One key in the side of a pocket baby monitor turns the sound up at one end and down at the other, never both, and is found by feel. Its opening is 17.8 x 7.0 mm at the outer face and grows to 18.8 mm long at 1.4 mm inward, so that the key's ends can swing; from the opening's centre on the case's outer face, the case offers a pivot line 4.0 mm inward, with round bearings of 1.95 mm in the front half and 2.55 mm in the rear half that end 4.9 mm to each side. Two switch plungers wait 6.8 mm inward, 7 mm to each side along the case and 1.3 mm toward the front, each needing 1.6 N over 0.3 mm after 0.4 mm of free travel. Foam blocks 3 mm thick, squeezed by 0.5 mm on a board edge 7.3 mm inward, level the key at 8.8 mm to each side; it must work at 1 to 3 N and survive a 50 N thumb, and the yearly need is 30,000.

A pivot keeps the two switches apart: as one end sinks, the other lifts away. The key is a single ABS injection moulding, a round-ended hollow cap of 17.4 x 6.6 mm that stands 0.5 mm proud, with plus and minus sunk 0.35 mm for the fingertip.

Its trunnions are 1.8 and 2.4 mm, so it fits only one way round. That matters because the pushers lie on the front side only. They end 0.4 mm short of the plungers, and 5.4 degrees of turn bottoms a switch. Pressed on a sign, 5.4 mm out, it needs 1.6 x 7.6 / 5.4 = 2.3 N plus a little for the foam.

Ears 1.1 mm thick extend the back to 19.6 mm and carry the foam. The thin trunnion is the weak spot: 50 N on the middle puts 25 N on it at 0.8 mm, about 35 MPa in bending.

The part in FreeCAD (millimetres):

```python
"""Volume rocker, lying on its back.

The origin is 4.8 mm inward from the opening's centre on the case's outer face.
X points along the case to the plus end, Y to the case's front, Z out of the opening.
PIVOT_X, KEY_BACK and ROCKER_TOP are counted outward from the middle of the case.
"""

import FreeCAD as App
import Part
from FreeCAD import Vector
from math import atan, atan2, cos, pi, radians, sin, sqrt, tan

FRONT = 8.4
REAR = -8.2
WIDTH = 44
WALL = 1.6
DRAFT = 1
PIN_DRAFT = 0.6
PLAY = 0.1
KEY_D = 6.6
KEY_DOME = 0.5
ROCKER_TOP = WIDTH / 2 + 0.5
ROCKER_SPAN = 10.8
SIGN_L = 2.8
SIGN_W = 0.6
SIGN_DEEP = 0.45
SIGN_SLOPE = 25
KEY_WALL = 1.2
FLANGE = 1.2
KEY_BACK = 17.2
EAR_W = 4.6
EAR_T = 1.1
EAR_SPAN = 19.6
PIVOT_X, PIVOT_D, PIVOT_END = 18, {FRONT: 1.8, REAR: 2.4}, 4.7  # unequal trunnions: the rocker goes in one way only
PUSHER, PUSHER_L, PUSHER_Z, PUSHER_AT = (1.2, 1.6), 1.6, 1.5, 7  # they end 0.4 mm short of the switch plungers


def rib(x, y, size, tip, root, draft=DRAFT):
    """A drafted rib or pad of that size at its tip."""
    grow = 2 * abs(root - tip) * tan(radians(draft))

    def outline(length, width, z):
        corners = ((-1, -1), (1, -1), (1, 1), (-1, 1), (-1, -1))
        return Part.makePolygon([Vector(x + i * length / 2, y + j * width / 2, z) for i, j in corners])

    return Part.makeLoft([outline(*size, tip), outline(size[0] + grow, size[1] + grow, root)], True)


def cap(d, height, dome, span):
    """A hollow key with a domed face, drawn out by span, standing on its rim."""
    r, lean = d / 2, (height - FLANGE) * tan(radians(PIN_DRAFT))
    edge = r - lean
    dome_r = (edge**2 + dome**2) / (2 * dome)
    dome_z = height - dome_r

    # the rounded corner between the leaning side and the dome
    corner = 0.2
    side = atan(lean / (height - dome - FLANGE))
    across = edge * cos(side) + (height - dome - dome_z) * sin(side) - corner
    along = sqrt((dome_r - corner) ** 2 - across**2)
    cy = across * cos(side) - along * sin(side)
    cz = dome_z + across * sin(side) + along * cos(side)
    crown = atan2(cz - dome_z, cy)

    def point(y, z):
        return Vector(span / 2, y, z)

    def on_corner(angle):
        return point(cy + corner * cos(angle), cz + corner * sin(angle))

    def on_dome(angle):
        return point(dome_r * cos(angle), dome_z + dome_r * sin(angle))

    lines = Part.makePolygon([
        point(0, height),
        point(0, height - WALL),
        point(r - KEY_WALL - lean, height - WALL),
        point(r - KEY_WALL, 0),
        point(r, 0),
        point(r, FLANGE),
        on_corner(side),
    ])
    arcs = [
        Part.Arc(on_corner(side), on_corner((side + crown) / 2), on_dome(crown)).toShape(),
        Part.Arc(on_dome(crown), on_dome((crown + pi / 2) / 2), point(0, height)).toShape(),
    ]
    section = Part.Face(Part.Wire(lines.Edges + arcs))

    key = section.revolve(point(0, 0), Vector(0, 0, -1), 180).fuse(section.extrude(Vector(-span, 0, 0)))
    key = key.removeSplitter()
    return key.fuse(key.rotated(Vector(0, 0, 0), Vector(0, 0, 1), 180)).removeSplitter()


height = ROCKER_TOP - KEY_BACK
rocker = cap(KEY_D, height, KEY_DOME, ROCKER_SPAN)

ears = Part.makeBox(EAR_SPAN, EAR_W, EAR_T, Vector(-EAR_SPAN / 2, -EAR_W / 2, 0))
ears = ears.makeFillet(0.5, [e for e in ears.Edges if e.BoundBox.ZLength > EAR_T / 2])
slot_r = (KEY_D - KEY_WALL) / 2
slot = Part.makeBox(ROCKER_SPAN, 2 * slot_r, EAR_T, Vector(-ROCKER_SPAN / 2, -slot_r, 0)).multiFuse(
    [Part.makeCylinder(slot_r, EAR_T, Vector(way * ROCKER_SPAN / 2, 0, 0)) for way in (1, -1)]
)
ears = ears.cut(slot.removeSplitter())
rocker = rocker.fuse(ears).removeSplitter()

for way, face in ((1, REAR), (-1, FRONT)):
    rocker = rocker.fuse(rib(way * PUSHER_AT, PUSHER_Z, PUSHER, -PUSHER_L, height - WALL)).removeSplitter()
    trunnion = Part.makeCylinder(
        PIVOT_D[face] / 2,
        PIVOT_END - (KEY_D - KEY_WALL) / 2,
        Vector(0, -way * PIVOT_END, PIVOT_X - KEY_BACK),
        Vector(0, way, 0),
    )
    rocker = rocker.fuse(trunnion).removeSplitter()

# plus and minus, to be felt in the dark
for way, size in ((1, (SIGN_L, SIGN_W)), (1, (SIGN_W, SIGN_L)), (-1, (SIGN_W, SIGN_L))):
    top = height + PLAY
    rocker = rocker.cut(rib(way * ROCKER_SPAN / 2, 0, size, top, top - SIGN_DEEP, -SIGN_SLOPE))

result = rocker.removeSplitter()
Part.show(result)
```
